- Bearing for the middle joint of a powered prosthetic finger, one at each side of the joint.
- Datum: the joint's axis and the finger's mid-plane.
- Housing: an anodised aluminium beam 8 mm wide, with a 3.5 mm hole right through.
- Shaft: hardened steel, 2.45 mm in diameter, passing through both bearings.
- Steel links swing 0.1 mm outside the beam's faces, so nothing may stand out.
- Motion: 101° to and fro, about 700 times a day.
- Load: up to 210 N on each bearing when the finger's overload release slips.
- Splashes and little care; greased at assembly.
- Quantity: 720 a year.

A steel shaft rocking in bare aluminium would soon wear the hole oval, so each side gets a phosphor bronze bush, turned and reamed from bar.

It is 3 mm long. At 210 N that gives 210 / (2.45 × 3) = 29 MPa, which is modest for bronze at this slow rocking. Two of them leave 2 mm free in the middle of the beam, where grease can stay.

A flange is out of the question with links 0.1 mm away, so the bush is plain and held by its press fit alone: 3.52 mm outside in the 3.5 mm hole. Pressing closes the 2.5 mm bore by up to 0.02 mm, and at least 0.03 mm of play is left on the shaft. Small chamfers on the outer edges lead it into the hole.

CAD program (CadQuery, mm):

```python
"""Middle bush.

Z is the joint's axis and points away from the finger's mid-plane. The inner end, z = 0, lies 1 mm from that plane; the outer end, z = 3, is flush with the beam's face.
"""

import cadquery as cq

MIDDLE_D = 2.5
BUSH_PRESS = 0.02
MIDDLE_BUSH = (3.5, MIDDLE_D, 3)


def bush_profile(outside, bore, length, edge=0.15):
    r, b = (outside + BUSH_PRESS) / 2, bore / 2
    return [(b, 0), (r - edge, 0), (r, edge), (r, length - edge), (r - edge, length), (b, length)]


profile = bush_profile(*MIDDLE_BUSH)

result = cq.Workplane("XZ").polyline(profile).close().revolve(360, (0, 0, 0), (0, 1, 0))
```
